Three identical contacts bring the phases from a servo motor's plug to the circuit board that joins its coils: 300,000 a year. Each carries 2.7 A, with peaks of 8.1 A, from a 340 V supply.

Zero is the frame's outer side, under the middle of the plug tab. The plug needs a 1.2 x 0.6 mm tab that ends 7 mm above zero. A plastic base 3 mm thick is moulded round the contact there and must insulate it from the frame. Neighbouring tabs stand 3.6 mm away.

The board stands on edge inside the motor. Its open face is 6.4 mm rearward of the tab, its round rim lies 3.1 to 4.8 mm below zero at the three contacts, and each is soldered flat on it down to 8.4 mm below. The coil ends on the board force the joint 1.3 mm sideways from the tab, to the right as one looks rearward with the tab pointing up. A frame window, from 4.5 to 8.1 mm rearward, lets it through. Resin fills the inside afterwards.

One strip from tab to board avoids a lead and a second joint. It is 0.6 mm brass C260, which forms well and solders once tinned, cut 1.2 mm wide, which narrows to 1.13 mm where it slants. That is at least 0.68 mm², so 2.7 A makes at most 4 A/mm².

The tab bends up from a flat leg and the tail bends down from its other end, both at 0.6 mm inside radius, equal to the thickness. The leg's underside lies 1.1 mm above the frame. Plastic flows beneath it as insulation, and 1.3 mm remains above it in the base.

A dog-leg in the flat part makes the 1.3 mm side step. It is blanked, not bent, so it costs nothing and holds its position.

The tail drops through the window and lies on the board for 3.6 to 5.3 mm, where an iron can reach it from the open side. The tab's tip is chamfered 0.3 mm to enter the plug's socket.

CAD program (build123d, mm):

```python
"""Power contact."""

from build123d import *

SIDE = 60
HALF = SIDE / 2
SHEET = 0.35
SHEETS = 120
STACK = round(SHEET * SHEETS, 2)
STACK_FRONT = 20
STACK_REAR = STACK_FRONT + STACK
CHEEK_OUT_H = 5.6
LINK_BOARD_Z = STACK_REAR + CHEEK_OUT_H
LINK_BOARD_T = 0.8
LINK_BOARD_TOP = LINK_BOARD_Z + LINK_BOARD_T
POWER_PLUG_AT = (6.5, 62)
POWER_BASE = (19, 28, 3)
TAB = (1.2, 0.6)
TAB_BEND = 0.6
TAB_POINT = 0.3
PHASE_TAB_H = 4
PHASE_LEG_Z = 1.1
PHASE_SHIFT = 1.3  # a phase's tail lies so far beside its tab, clear of the coils' ends
PHASE_TAIL_X = 21.6  # where it ends on the connection board


def rounded(corners, plane=Plane.XY):
    """A polygon through (x, y) or (x, y, fillet radius)."""
    with BuildSketch(plane) as sketch:
        Polygon(*[c[:2] for c in corners], align=None)
        for x, y, *radius in corners:
            if radius and radius[0]:
                fillet(sketch.vertices().sort_by_distance((x, y, 0))[0], radius[0])
    return sketch.sketch


def section(corners):
    """A closed outline in the xz plane, as (x, z) or (x, z, fillet radius)."""
    return rounded(corners, Plane.XZ)


def tab_strip(path, plan, top):
    """A contact: strip whose closed side outline is path in the xz plane, cut to plan, with a pointed tab that ends at top."""
    width, thick = TAB
    with BuildPart() as contact:
        extrude(section(path), amount=HALF, both=True)
        extrude(plan, amount=HALF, both=True, mode=Mode.INTERSECT)
        chamfer(contact.edges().filter_by(Axis.X).filter_by_position(Axis.Z, top - thick, top + width), TAB_POINT)
    return contact.part


PHASE_TAIL_AT = POWER_PLUG_AT[1] - LINK_BOARD_TOP  # the face that lies on the board
PHASE_LEG = [(-1.5, 0), (PHASE_TAIL_AT + 1.2, PHASE_SHIFT)]  # the middle line of its dog-leg


def phase_plan(tab_end, tail_end):
    line = [(tab_end, 0), *PHASE_LEG, (tail_end, PHASE_SHIFT)]
    return rounded([(x, y + TAB[0] / 2) for x, y in line] + [(x, y - TAB[0] / 2) for x, y in line[::-1]])


# One strip from the tab, rearward through the base and in through the window, to its pad on the connection board
t, top, end = TAB[1], POWER_BASE[2] + PHASE_TAB_H, PHASE_TAIL_X - HALF
under, over, outer = PHASE_LEG_Z, PHASE_LEG_Z + t, TAB_BEND + t

result = tab_strip([(t / 2, top), (-t / 2, top), (-t / 2, over, TAB_BEND), (PHASE_TAIL_AT - t, over, outer), (PHASE_TAIL_AT - t, end), (PHASE_TAIL_AT, end),
                  (PHASE_TAIL_AT, under, TAB_BEND), (t / 2, under, outer)], phase_plan(t, PHASE_TAIL_AT - 2 * t), top)
```
